Squeezing two buttons with a gloved hand should free a telescopic leg strut. Design the lever that is both button and catch. There are eight on each frame, so 800 a year.

Datum is the middle of the strut's mouth, with the bar running down from it. The lever turns on a 4 mm pin, 22 mm out and 31 mm down, between cheeks 7.5 mm apart. Centre grooves hold the pin fast in the lever's 4 mm hole, and it turns in 4.1 mm holes in the cheeks. It engages a 5 mm wide, round-ended notch in the bar's edge. The notch's floor centre is 10.5 mm out and 7 mm down, and the notch runs outward and 26° upward. The bar's edge is 12 mm out.

A coil spring, 5.6 mm in diameter, sits 58 mm down and spans from 14.5 to 27 mm out. Below the cheeks the strut's side is 17.5 mm out. Two levers share 1,000 N pushing the bar into the strut. Mud must not jam them.

The notch lies square to the line from tooth to pin, so the bar's push runs straight through the pivot and doesn't try to open the catch. Half of 1,000 N at 26° gives 500 / cos 26° = 556 N along the arm. The pin bears that in double shear, at 22 MPa.

The tooth is 4.8 mm wide with a round tip, 0.1 mm clear on each flank. It sits 26.6 mm from the pivot. A swing of 12° moves it 5.6 mm along the notch, enough to clear the bar's edge. At that angle the button's inner face lies flat on the strut, which is the stop.

The arm is 7 mm thick to run between the cheeks. Below them the lever widens to a 12 mm button for a gloved finger, with a 6.5 mm blind seat for the spring. I mill it from 7075-T6 and hard anodise it. A window between tooth and pin saves weight.

The model, in CadQuery:

```python
"""Pawl."""

import math
import cadquery as cq

CUTTER_R = 1.6  # smallest milled inside corner
NOTCH_W = 5
TOOTH_PLAY = 0.1
COLLAR_HALF = 31
STRUT_HALF = 17.5
PAWL_T, PAWL_BUTTON_T, PAWL_PIVOT, PAWL_TOOTH, PAWL_SWING = 7, 12, (22, -31), (10.5, -7), 12
PAWL_PIN_D = 4
SPRING_Z = -58
SPRING_FROM = 14.5
SPRING_L = 12.5
SPRING_SEAT_D = 6.5


def outline(corners):
    """A face through corners (a, b) or (a, b, radius)."""
    points = [c[:2] for c in corners]
    sketch = cq.Sketch().polygon(points + points[:1]).reset()
    for c in corners:
        if len(c) > 2:
            sketch = sketch.vertices(cq.selectors.NearestToPointSelector((*c[:2], 0))).fillet(c[2]).reset()
    return sketch


def turned(point, angle, about=(0, 0)):
    c, s, a, b = math.cos(math.radians(angle)), math.sin(math.radians(angle)), point[0] - about[0], point[1] - about[1]
    return about[0] + a * c - b * s, about[1] + a * s + b * c


def stepped(point, length, heading):
    return turned((point[0] + length, point[1]), heading, point)


def heading_of(a, b):
    return math.degrees(math.atan2(b[1] - a[1], b[0] - a[0]))


TOOTH_WAY = heading_of(PAWL_PIVOT, PAWL_TOOTH) - 90  # the notches lie square to the pawl's arm, so that the load goes through its pivot

toe, step, heel = (turned((STRUT_HALF, z), PAWL_SWING, PAWL_PIVOT) for z in (-66, -52.5, -38))  # this face lies on the strut when the button is pressed
tip = stepped(PAWL_TOOTH, -TOOTH_PLAY, TOOTH_WAY)  # the spring holds the tooth on the notch's floor
tooth_r = NOTCH_W / 2 - TOOTH_PLAY
flanks = [stepped(tip, tooth_r, TOOTH_WAY + turn) for turn in (-90, 90)]

profile = outline([
    flanks[1], stepped(flanks[1], 4.4, TOOTH_WAY), (COLLAR_HALF - 3, -3, 4), (COLLAR_HALF, -33, 4),
    (COLLAR_HALF + 2, -38, 2), (COLLAR_HALF + 2, toe[1], 3), toe, (*heel, 4), (14.5, -16, 4),
    (*stepped(flanks[0], 3.6, TOOTH_WAY), CUTTER_R), flanks[0],
])
pawl = (
    cq.Workplane("YZ", origin=(-PAWL_BUTTON_T / 2, 0, 0))
    .placeSketch(profile)
    .extrude(PAWL_BUTTON_T)
    # rounded end of the tooth
    .moveTo(*flanks[0])
    .threePointArc(stepped(tip, -tooth_r, TOOTH_WAY), flanks[1])
    .close()
    .extrude(PAWL_BUTTON_T)
    .pushPoints([PAWL_PIVOT])
    .circle(PAWL_PIN_D / 2)
    .cutBlind(PAWL_BUTTON_T)
    # lightening window
    .pushPoints([(22.3, -16)])
    .slot2D(19, 8.5, 95)
    .cutBlind(PAWL_BUTTON_T)
)

cheek = (
    cq.Workplane("YZ", origin=(PAWL_T / 2, 0, 0))
    .placeSketch(outline([(0, step[1]), (*step, 4), (COLLAR_HALF + 9, -34), (COLLAR_HALF + 9, 5), (0, 5)]))
    .extrude(PAWL_T)
)
pawl = pawl.cut(cheek).cut(cheek.mirror("YZ"))

spring_seat = (
    cq.Workplane("XZ", origin=(0, SPRING_FROM + SPRING_L, SPRING_Z))
    .circle(SPRING_SEAT_D / 2)
    .extrude(SPRING_L)
)
result = pawl.cut(spring_seat)
```
